Two of these shafts turn side by side in the oil-filled gearbox of a motor tiller. One carries three gears, the other a gear and a chain sprocket. The same part should serve in both places.
- Bearings: 6203 (17 x 40 x 12 mm), inner faces 48 mm to either side of the shaft's middle. Their inner rings must sit tight.
- Gears and sprocket: hexagon bores 19.1 mm across flats, filling the space between the bearings together with loose spacers of 22 mm bore.
- Worst load, on the sprocket shaft: chain pull of 6.6 kN at 3 mm left of the middle, gear force of 3.5 kN at 27 mm left, and 180 Nm between the two.
- Gears and bearings are fitted from the ends.
- Needed: 8,000 a year, two per machine.

With hexagon bores given, one hexagon 19 mm across flats drives everything without keys, and its corners just pass through the 22 mm spacers. It is 96 mm long, so its ends form the shoulders for both inner rings.

The chain sets the strength. On bearings 108 mm apart, 6.6 kN near the middle bends the shaft with about 177 Nm. The hexagon's section modulus over its corners is 714 mm³, which gives 248 MPa; the gear force adds at most 50 Nm, or 70 MPa. I take 42CrMo4 hardened and tempered to 38 HRC, which leaves room for the torque as well.

The journals are 17.01 mm for a tight fit and 12 mm long, the bearing's width, with a short lead-in. Both ends are alike, so the shaft can't be fitted the wrong way round. It is turned from hexagon bar, and only the journals are ground.

The part in FreeCAD (millimetres):

```python
"""Gear shaft."""

import math
import FreeCAD as App
import Part
from FreeCAD import Vector

shaft_af = 19
journal_grip = 0.01
room_x = 48

d = 17 + journal_grip
end = room_x + 12
lead = 0.8
shoulder = room_x

# Round core with a lead-in at both ends
core = Part.makeCylinder(d / 2, 2 * (end - lead), Vector(0, 0, -end + lead))
lead_bottom = Part.makeCone(d / 2 - 0.5, d / 2, lead, Vector(0, 0, -end))
lead_top = Part.makeCone(d / 2, d / 2 - 0.5, lead, Vector(0, 0, end - lead))

# Hexagon between the shoulders
corner_r = shaft_af / math.cos(math.pi / 6) / 2
corners = [
    Vector(
        corner_r * math.cos(i * math.pi / 3),
        corner_r * math.sin(i * math.pi / 3),
        -shoulder,
    )
    for i in range(6)
]
outline = Part.makePolygon(corners + [corners[0]])
hexagon = Part.Face(outline).extrude(Vector(0, 0, 2 * shoulder))

result = hexagon.multiFuse([core, lead_bottom, lead_top]).removeSplitter()
Part.show(result)
```
